This is the front end of a robot's forearm, between a welded aluminium tube and the wrist. Distances run back from the wrist's mounting face.

- Tube: 170 mm outside, 5 mm wall, ends at 223 mm. It is welded to your part.
- Wrist: a 168 mm flange with eight M6 × 25 screws on a 150 mm circle, 11 mm of them in the flange.
- Bearing carrier: a 100 mm flange, let in 8 mm below the face, with four M5 × 20 screws on a 78 mm circle, 12 mm of them in the carrier. It centres the drive shafts, so it must run true with the tube's far end.
- The drive shaft goes in from the front, with a 55 mm bearing already on it.

The wrist bends the joint with up to 600 N m at the face and 850 N m at the tube, and twists it with 500. Every kilogram here loads the elbow. Ten a year.

The part has to match a 170 mm tube, a 168 mm flange and a shaft on one axis, so it is turned, in weldable 6061.

A 159.6 mm spigot enters the tube and backs the butt weld. The joint can only be welded from outside, and with a mere 1 mm chamfer on the shoulder's edge the weld would not surely go through the 5 mm wall. So this edge has a 35° bevel, 4 mm deep, which leaves a 1 mm root. The tube's designer is asked for the same bevel on the tube's end, to complete the V. Behind the spigot an 18 mm step of 146 mm gives the chuck a grip. From 170 mm the outside tapers to a 140 mm neck, then opens into the 168 mm land for the wrist's screws. The bore narrows from 132 to 80 and then to 56 mm, which just passes the 55 mm bearing.

Four flutes, 60 mm wide, are milled into the neck down to an 8 mm wall. They save about 1.4 kg, and the neck still sees only some 7 MPa in bending.

Welding distorts, so the face carries 2 mm of extra metal. The finished forearm goes back on the lathe, where the face and the 100 mm pilot are turned true with its other end. The screw holes come last.

The model, in build123d:

```python
"""Forearm cone, turned about x. The wrist's mounting face is at x = 1548; the brief's distances run from there toward -x."""

import math
from dataclasses import dataclass
from functools import cache
from build123d import *

FOREARM = 1800
STOCK = 3
EDGE_BREAK = 0.25  # on cut edges that a hand meets
METRIC = {3: (0.5, 3.4, 5.5, 2.5, 6.5), 4: (0.7, 4.5, 7, 3, 8), 5: (0.8, 5.5, 8.5, 4, 10), 6: (1, 6.6, 10, 5, 11), 8: (1.25, 9, 13, 6, 15),
          10: (1.5, 11, 16, 8, 18), 12: (1.75, 13.5, 18, 10, 20), 16: (2, 17.5, 24, 14, 28), 20: (2.5, 22, 30, 17, 36)}
CUT = Mode.SUBTRACT
UNIT = {"X": Vector(1, 0, 0), "Y": Vector(0, 1, 0), "Z": Vector(0, 0, 1)}


def sign(way):
    return -1 if way[0] == "-" else 1


def toward(way):
    return UNIT[way[-1]] * sign(way)


def point(way, level, at=(0, 0)):
    """The point at that level along an axis; at holds the two other coordinates, in the order x, y, z."""
    k = "XYZ".index(way[-1])
    return Vector(*at[:k], level, *at[k:])


def across(axis, level):
    return Plane({"X": Plane.YZ, "Y": Plane.XZ, "Z": Plane.XY}[axis[-1]].offset(-level if axis[-1] == "Y" else level).location)


def aimed(way, level, at=(0, 0), turn=0):
    """Places a piece with its own z along way."""
    return Plane(point(way, level, at), UNIT["Y" if way[-1] == "X" else "X"], toward(way)).location * Rot(0, 0, turn)


def polar(radius, angle, at=(0, 0)):
    return at[0] + radius * math.cos(math.radians(angle)), at[1] + radius * math.sin(math.radians(angle))


def ring(pcd, count, at=(0, 0), start=None):
    start = 180 / count if start is None else start
    return tuple(polar(pcd / 2, start + 360 * k / count, at) for k in range(count))


def oblong(u0, u1, v0, v1, r=0):
    return (u0 + r, v0 + r, r), (u1 - r, v0 + r, r), (u1 - r, v1 - r, r), (u0 + r, v1 - r, r)


def outline(rounds, inset=0):
    """A face bounded by arcs (u, v, radius) and their tangents, anticlockwise. No radius: a sharp corner; a negative one: hollow."""
    rounds = [(Vector(c[0], c[1]), (c[2] if len(c) > 2 else 0) - inset) for c in rounds]
    if len(rounds) == 1:
        return Face(Wire.make_circle(rounds[0][1], Plane(rounds[0][0])))
    normals = [math.atan2((b - a).Y, (b - a).X) - math.acos((ra - rb) / (b - a).length) for (a, ra), (b, rb) in zip(rounds, rounds[1:] + rounds[:1])]
    edges = []
    for k, (centre, r) in enumerate(rounds):
        rim = lambda angle, c=centre, radius=r: c + Vector(math.cos(angle), math.sin(angle)) * radius
        sweep = (normals[k] - normals[k - 1]) % math.tau - (math.tau if r < 0 else 0)
        if r:
            edges.append(Edge.make_three_point_arc(rim(normals[k - 1]), rim(normals[k - 1] + sweep / 2), rim(normals[k])))
        edges.append(Edge.make_line(rim(normals[k]), rim(normals[k], *rounds[(k + 1) % len(rounds)])))
    return Face(Wire(edges))


def prism(rounds, axis, start, end, inset=0, draft=0, edge=0):
    """An outline carried along an axis. With draft it narrows toward the end, whose edge may be rounded."""
    with BuildPart() as body:
        first = across(axis, start) * outline(rounds, inset)
        if draft:
            loft([first, across(axis, end) * outline(rounds, inset + abs(end - start) * math.tan(math.radians(draft)))], ruled=True)
        else:
            extrude(first, end - start, dir=UNIT[axis[-1]])
        if edge:
            fillet(body.faces().sort_by(Axis((0, 0, 0), UNIT[axis[-1]] * (end - start)))[-1].edges(), edge)
    return body.part


def drum(d, axis, start, end, at=(0, 0), edge=0):
    return prism([(*at, d / 2)], axis, start, end, edge=edge)


def revolved(profile, axis="Z", at=(0, 0)):
    """A closed profile of (diameter, level), turned about an axis."""
    with BuildPart() as body:
        revolve(Face(Wire.make_polygon([point(axis, level, (at[0] + d / 2, at[1])) for d, level in profile])), Axis(point(axis, 0, at), UNIT[axis[-1]]))
    return body.part


@dataclass(frozen=True)
class Turned:
    """A turned body. outside and bore: (diameter, from, to), or with a second diameter for a cone. Outer corners have a lead-in."""
    axis: str
    outside: tuple
    bore: tuple = ()
    lead: float = 0.5

    def line(self, steps, inward):
        corners = []
        for d, start, end, *cone in steps:
            corners += [c for c in ((d, start), (cone[0] if cone else d, end)) if c not in corners[-1:]]
        path = [Vector(d / 2, z) for d, z in [(corners[0][0] + 9 * inward, corners[0][1]), *corners, (corners[-1][0] + 9 * inward, corners[-1][1])]]
        points = []
        for a, b, c in zip(path, path[1:], path[2:]):
            come, go = (b - a).normalized(), (c - b).normalized()
            points += [b - come * self.lead, b + go * self.lead] if self.lead and come.cross(go).Z * inward < -0.99 else [b]
        return [(round(2 * p.X, 3), round(p.Y, 3)) for p in points]

    @property
    def outer(self):
        return self.line(self.outside, -1)

    @property
    def inner(self):
        return self.line(self.bore, 1) if self.bore else [(0, self.outside[0][1]), (0, self.outside[-1][2])]

    def body(self):
        return revolved(self.outer + self.inner[::-1], self.axis)


@dataclass(frozen=True)
class Facing:
    name: str
    way: str
    level: float
    span: tuple
    depth: float = STOCK

    def cuts(self):
        return [prism(oblong(*self.span), self.way, self.level, self.level + sign(self.way) * (self.depth + 1))]


@dataclass(frozen=True)
class Seat:
    """A round face, recess or bore with its floor at level. cored: what is open already; lead: the chamfer of a bore that fits; spigot: what stays in its middle."""
    name: str
    way: str
    level: float
    d: float
    depth: float = STOCK + 0.5
    at: tuple = (0, 0)
    cored: float = 0
    lead: float = 0
    spigot: float = 0

    def cuts(self):
        up = lambda h: self.level + sign(self.way) * h
        mouth = [(self.d, up(self.depth - self.lead)), (self.d + 2 * self.lead, up(self.depth))] if self.lead else [(self.d, up(self.depth))]
        return [revolved([(self.spigot, up(0)), (self.d, up(0)), *mouth, (self.spigot, up(self.depth))], self.way, self.at)]


@dataclass(frozen=True)
class BackFace:
    """A ring face on the far side of a flange, from the diameter d in to a neck."""
    name: str
    way: str
    level: float
    d: float
    neck: float
    width: float = 8

    def cuts(self):
        far = self.level - sign(self.way) * self.width
        return [revolved([(self.neck, self.level), (self.d, self.level), (self.d, far), (self.neck, far)], self.way)]


@dataclass(frozen=True)
class Groove:
    """A retaining ring's groove in the shaft or bore d."""
    axis: str
    d: float
    floor: float
    start: float
    end: float

    def cuts(self):
        mouth = self.d + math.copysign(0.1, self.d - self.floor)
        return [revolved([(mouth, self.start), (self.floor, self.start), (self.floor, self.end), (mouth, self.end)], self.axis)]


@dataclass(frozen=True)
class Pocket:
    name: str
    way: str
    level: float
    span: tuple
    r: float
    depth: float

    def cuts(self):
        return [prism(list(dict.fromkeys(oblong(*self.span, self.r))), self.way, self.level, self.level + sign(self.way) * self.depth)]


@dataclass(frozen=True)
class Holes:
    """Holes with their mouths at level. kind: drill, tap, ream or spot (a spot face); sunk: a counterbore's diameter and depth; lead: the mouth's chamfer."""
    name: str
    way: str
    level: float
    spots: tuple
    d: float
    depth: float
    kind: str = "drill"
    through: bool = False
    sunk: tuple = ()
    lead: float = 0

    @property
    def drill(self):
        return round(self.d - 0.2 * (self.kind == "ream"), 2) if self.kind != "tap" else round(self.d - METRIC[self.d][0] + 0.001, 1)

    @property
    def drilled(self):
        return self.depth + (0.5 if self.through else 2 * METRIC[self.d][0] if self.kind == "tap" else 1.5 * (self.kind == "ream"))

    def cuts(self):
        mouth = [(self.sunk[0], 0), (self.sunk[0], -self.sunk[1]), (self.d, -self.sunk[1])] if self.sunk else [(self.d + 2 * self.lead, 0), *[(self.d, -self.lead)] * bool(self.lead)]
        pilot = [(self.d, -self.depth), (self.drill, -self.depth)] if self.drill != self.d else []
        end = [(self.d, -self.drilled), (0, -self.drilled)] if self.through else [*pilot, (self.drill, -self.drilled), (0, -self.drilled - 0.3 * self.drill * (self.drill < 12))]
        hole = revolved([(0, 0), *mouth, *end])
        return [aimed(self.way, self.level, at) * hole for at in self.spots]

    def threads(self):
        ends = lambda at: {"from": point(self.way, self.level, at), "to": point(self.way, self.level - sign(self.way) * self.depth, at)}
        return [dict(male=False, d=self.d, pitch=METRIC[self.d][0], **ends(at)) for at in self.spots]


def machine(*features):
    """Cuts features from the part that is being built."""
    for kind in (Facing, Pocket, Seat, BackFace, Groove, Holes):
        if cuts := [cut for feature in features if isinstance(feature, kind) for cut in feature.cuts()]:
            add(cuts, mode=CUT)


@cache
def make_screw(m, length, standard="ISO4762"):
    head, key = METRIC[m][2:4]
    with BuildPart() as screw:
        add(revolved([(0, -length), (m - 1, -length), (m, 0.5 - length), (m, 0), (0, 0)]))
        if standard == "ISO4017":
            add(prism(ring(1.5 * m / math.cos(math.pi / 6), 6), "Z", 0, 0.625 * m))
        else:
            top = {"ISO4762": m, "ISO7380": 0.55 * m, "ISO4026": 0}[standard]
            if standard == "ISO4762":
                add(revolved([(0, 0), (head, 0), (head, 0.9 * m), (head - 0.2 * m, m), (0, m)]))
            if standard == "ISO7380":
                add(drum(1.75 * m, "Z", 0, top, edge=0.45 * m))
            add(prism(ring(key * (1.155 if standard == "ISO4762" else 0.8), 6), "Z", top - 0.5 * m, top), mode=CUT)
    return screw.part


FASTENERS = {}  # name: standard, length and the places of its copies


def fitted(name, standard, length, places, shape):
    FASTENERS.setdefault(name, (standard, length, []))[2].extend(places)
    return [place * shape for place in places]


@dataclass(frozen=True)
class Screws:
    """A set of screws. level: the mouth of the tapped holes; way: toward the heads; grip: what they clamp."""
    name: str
    m: int
    length: int
    way: str
    level: float
    spots: tuple
    grip: float
    standard: str = "ISO4762"

    def tapped(self, through=0):
        return Holes(self.name, self.way, self.level, self.spots, self.m, through or self.length - self.grip + 2 * METRIC[self.m][0], "tap", bool(through))

    def ported(self, depth):
        """A plug's thread, and the grease way that goes on from it."""
        return Holes("Grease way", self.way, self.level, self.spots, self.tapped().drill, depth, through=True), self.tapped()

    def passing(self, sunk=0):
        mouth = self.level + sign(self.way) * (self.grip + sunk)
        return Holes(self.name, self.way, mouth, self.spots, METRIC[self.m][1], self.grip + sunk, through=True, sunk=(METRIC[self.m][4], sunk) if sunk else ())

    def on(self, *frames):
        places = [frame * aimed(self.way, self.level + sign(self.way) * self.grip, at) for frame in frames for at in self.spots]
        return fitted(self.name, f"{self.standard} M{self.m}x{self.length}", self.length, places, make_screw(self.m, self.length, self.standard))


def turned_piece(blank, *features):
    with BuildPart() as piece:
        add(blank.body())
        machine(*features)
    return piece.part


TUBE_D = 170
TUBE_WALL = 5
TUBE_END = 1325
WRIST_BACK = -252
FOREARM_FRONT, TUBE_BORE = FOREARM + WRIST_BACK, TUBE_D - 2 * TUBE_WALL
WELD_STOCK = 2  # the welded forearm runs in the lathe on the collar at its other end and on the cone's front land, and both end faces and pilots are turned on that one axis
QUILL_FLANGE, QUILL_SEAT = 100, FOREARM_FRONT - 8
CHUCK_STEP, CONE_START = 18, TUBE_END - 30  # a step for the jaws
WELD_BEVEL = (TUBE_D - 8, TUBE_END, TUBE_END + 2.8, TUBE_D)  # 35 degrees, 4 mm deep, over a 1 mm root; the tube's end needs the same
CONE_LAND = (TUBE_D - 2, 1492, FOREARM_FRONT - EDGE_BREAK)
CONE_CHAMFER = (CONE_LAND[0], CONE_LAND[2], FOREARM_FRONT + WELD_STOCK, CONE_LAND[0] - 2 * (WELD_STOCK + EDGE_BREAK))  # facing after welding leaves the edge broken
CONE = Turned("X", ((146, CONE_START, CONE_START + CHUCK_STEP), (TUBE_BORE - 0.4, TUBE_END - 12, TUBE_END), WELD_BEVEL, (TUBE_D, WELD_BEVEL[2], 1338), (TUBE_D, 1338, 1400, 140), (140, 1400, 1492), CONE_LAND, CONE_CHAMFER),
              ((132, CONE_START, 1342), (132, 1342, 1372, 80), (80, 1372, 1515), (56, 1515, FOREARM_FRONT + WELD_STOCK)), 1)
CONE_CUTS = (Seat("End face", "+X", FOREARM_FRONT, TUBE_D + 4, WELD_STOCK, cored=56), Seat("Quill pilot", "+X", QUILL_SEAT, QUILL_FLANGE, FOREARM_FRONT - QUILL_SEAT, cored=56, lead=1))
CONE_POCKETS = tuple(Pocket("Flute", way, sign(way) * 48, (1376, 1484, -30, 30), 12, 30) for way in ("+Y", "+Z", "-Y", "-Z"))
WRIST_SCREWS = Screws("Wrist screw", 6, 25, "+X", FOREARM_FRONT, ring(150, 8), 11)
QUILL_SCREWS = Screws("Quill screw", 5, 20, "+X", QUILL_SEAT, ring(78, 4), 12)

result = turned_piece(CONE, *CONE_CUTS, *CONE_POCKETS, WRIST_SCREWS.tapped(), QUILL_SCREWS.tapped())
```
